A rock drill's feed slides on V-shaped rails covered with stainless strip. Replaceable pads run on the strip, held in aluminium holders.

Interfaces:
- The strip's two faces meet at 90°.
- The holder is 230 mm long. Its seat follows the same V, 8.3 mm from the strip. Its bolt holes let it be shifted up to 0.75 mm either way across the rail, which sets the seat up to 0.5 mm nearer to the strip or farther from it.
- Behind the V the holder has a dovetail groove, 11 mm wide at the neck, 22 mm at the bottom and 14 mm deep, open at both ends.
- Two 8 mm dowels cross the groove at half its depth, 50 mm apart.

Duty: up to 20 kN across the rail, 0.5 m/s, with hammering vibration, water and rock dust. Pads are changed on site. 1,440 a year go into new rigs.

Grit would score a hard pad and its rail. Polyurethane gives way to it and damps the drill's hammering, so the pad is TPU. Its section is constant, so it is extruded as a long profile, sawn to 230 mm and cross-drilled.

The V's legs are 8.1 mm thick, which leaves about 0.2 mm of play to the strip. An extruded leg can vary by more than that, so the play is set by shifting the holder in its bolt holes. Each bearing face is 28 × 230 mm. If one face took the whole 20 kN at 45°, it would carry 28 kN on 6,400 mm², or 4.4 MPa. Wear at that pressure is to be tested.

A small groove at the bottom of the V keeps the pad off the strip's bent edge. The dovetail on its back holds the pad in place and lets it slide out endwise for changing. At the groove's own size, with no play, it could jam, as an extruded profile varies by some tenths of a millimetre. So the dovetail is 10.4 mm wide at the neck, 21.2 mm at the bottom and 13.4 mm deep. The narrower neck starts 0.3 mm farther in on the sloping legs, so this leaves about 0.3 mm of play at the flanks and at the groove's bottom. The two dowels stop it from creeping along; their holes are 8.1 mm, so they pass the soft pad freely and grip in the holder.

The model, in CadQuery:

```python
"""Slide pad. x runs from the rail into the holder and z along the rail; the origin is under the strip, where its inner faces would meet."""

import math
import cadquery as cq

T2 = 1.52

SLIDE_LENGTH = 230
SLIDE_HALF = 40
SLIDE_PLAY = 0.25
PAD_V = T2 * math.sqrt(2) + SLIDE_PLAY
PAD_DOWELS, DOWEL = [(PAD_V + 13, -25), (PAD_V + 13, 25)], 8
# The dovetail has about 0.3 of play in the holder's groove, so that an extruded pad slides out
PAD_KEY = [(PAD_V - 17, -28.5), (PAD_V + 6.3, -5.2), (PAD_V + 19.7, -10.6), (PAD_V + 19.7, 10.6), (PAD_V + 6.3, 5.2), (PAD_V - 17, 28.5)]


def dowel_holes(diameter):
    return cq.Workplane("XZ").pushPoints(PAD_DOWELS).circle(diameter / 2).extrude(SLIDE_HALF, both=True)


def make_slide_pad():
    return (
        cq.Workplane("XY")
        .polyline([*PAD_KEY, (PAD_V - 22.75, 22.75), (PAD_V - 3, 3), (PAD_V + 1, 0), (PAD_V - 3, -3), (PAD_V - 22.75, -22.75)])
        .close()
        .extrude(SLIDE_LENGTH / 2, both=True)
        .cut(dowel_holes(DOWEL + 0.1))
    )


result = make_slide_pad()
```
